- Presses the four arms of a quadcopter onto its floor plate. All positions in mm from the craft's centre, x forward, y left.
- Arm roots: 17 wide, at 43.5° to the centre line, front and rear. M3 screws rise from below at 39 and 52 from the centre; nothing can hold a nut from above once the craft is built.
- An arm pries upward with up to 510 N at 60 from the centre in a hard landing.
- A 37 square circuit board must lift out upward past this part. It has a tab 16 long that reaches y 23, its corners rounded to 1.
- Also passing through: 6 diameter pillars at (±28.5, ±9), a 10 diameter capacitor lying along x from −21 to −37.5, and a cable loop out to x 32.5.
- A speed controller is stuck above each arm root.
- Quantity: 400 yearly.

The boards have to come out while the arms stay clamped, so the plate becomes a frame round a 41 mm window, 2 mm clear of the board on each side. A notch to y 23.5 passes the board's tab, with 0.4 mm to spare at the tab's rounded corners. Two bays, 25.6 mm wide, run to x 34.5 and −38.5 for the pillars, the capacitor and the cable loop. Bridges 6 mm wide close them at the ends.

Four tabs reach out to 60 mm over the arms. The plate is 3 mm aluminium 7075-T6. At the outer screw, 12.8 mm of width is left beside the hole, so 510 N on an 8 mm lever gives 4,080 / 19.2 = 213 MPa, under half of yield.

The eight holes are 4.2 mm and reamed for knurled press nuts, which stay put when a screw is driven from below. The outline is milled from flat plate.

The part in CadQuery (millimetres):

```python
"""Clamp plate."""

from math import cos, radians, sin, tan
import cadquery as cq

ARM_ANGLE = 43.5  # from the centre line
CLAMP_T = 3
PRESS_NUT_HOLE = 4.2
ARM_W, ROOT_W = 11, 17
ROOT_TAPER_R = 53
TAB_R = 60
WAIST_R = 36.5
ARM_SCREW_R = (39, 52)
WAIST_Y = 27.5
STACK_WINDOW = 41  # in the clamp plate, round the boards
BAY_X, BAY_Y, BRIDGE_W = (34.5, -38.5), 12.8, 6  # the window's bays: in front for the flat cable's loop, behind for the capacitor
LEAD_NOTCH = (17, 23.5)  # length at 1 mm from its end, and how far to the left it reaches, for the board's tab
ROTORS = {"front right": (-ARM_ANGLE, 57, -1), "front left": (ARM_ANGLE, -55, 1),
          "rear left": (180 - ARM_ANGLE, 46, -1), "rear right": (180 + ARM_ANGLE, -44, 1)}
HEADINGS = [heading for heading, _, _ in ROTORS.values()]


def on_arm(heading, r, v=0):
    """x and y of the point r along an arm and v to its left."""
    c, s = cos(radians(heading)), sin(radians(heading))
    return r * c - v * s, r * s + v * c


def symmetric(half):
    """A closed outline from its left half, given from nose to tail."""
    return half + [(x, -y, r) for x, y, r in reversed(half)]


def rounded(corners):
    """A closed outline through corners (x, y, radius)."""
    outline = cq.Workplane("XY")
    for i, (x, y, r) in enumerate(corners):
        corner = cq.Vector(x, y)
        before = (cq.Vector(*corners[i - 1][:2]) - corner).normalized()
        after = (cq.Vector(*corners[(i + 1) % len(corners)][:2]) - corner).normalized()
        half_angle = before.getAngle(after) / 2
        trim = r / tan(half_angle)
        start, end = corner + before * trim, corner + after * trim
        middle = corner + (before + after).normalized() * (r / sin(half_angle) - r)
        outline = outline.lineTo(start.x, start.y) if i else outline.moveTo(start.x, start.y)
        outline = outline.threePointArc((middle.x, middle.y), (end.x, end.y))
    return outline.close()


ARM_SCREWS = [on_arm(heading, r) for heading in HEADINGS for r in ARM_SCREW_R]


def clamp_sides(flare_r):
    """The plate's left side: front tab, waist and rear tab."""
    tab = [(flare_r, -ROOT_W / 2, 3.5), (ROOT_TAPER_R, -ROOT_W / 2, 4), (TAB_R, -ARM_W / 2, 1), (TAB_R, ARM_W / 2, 1),
           (ROOT_TAPER_R, ROOT_W / 2, 4), (WAIST_R, ROOT_W / 2, 4)]
    front = [(*on_arm(ARM_ANGLE, r, v), k) for r, v, k in tab] + [(7, WAIST_Y, 30)]
    return front + [(-x, y, k) for x, y, k in reversed(front)]


half, (front, rear) = STACK_WINDOW / 2, BAY_X
notch_x, notch_y = LEAD_NOTCH[0] / 2, LEAD_NOTCH[1]
front_bay, rear_bay = [(front, BAY_Y, 2), (half, BAY_Y, 2), (half, half, 4)], [(-half, half, 4), (-half, BAY_Y, 2), (rear, BAY_Y, 2)]
notch = [(notch_x + 2, half, 2), (notch_x - 1, notch_y, 2), (1 - notch_x, notch_y, 2), (-notch_x - 2, half, 2)]

plate = rounded(
    symmetric([(front + BRIDGE_W, 18, 6)] + clamp_sides(48)[:-1] + [(rear - BRIDGE_W + 2, 24, 3.5), (rear - BRIDGE_W, 20, 4)])
).extrude(CLAMP_T)
window = rounded(
    front_bay + notch + rear_bay + [(x, -y, r) for x, y, r in reversed(front_bay + rear_bay)]
).extrude(CLAMP_T)
screw_holes = cq.Workplane("XY").pushPoints(ARM_SCREWS).circle(PRESS_NUT_HOLE / 2).extrude(CLAMP_T)

result = plate.cut(window).cut(screw_holes)
```
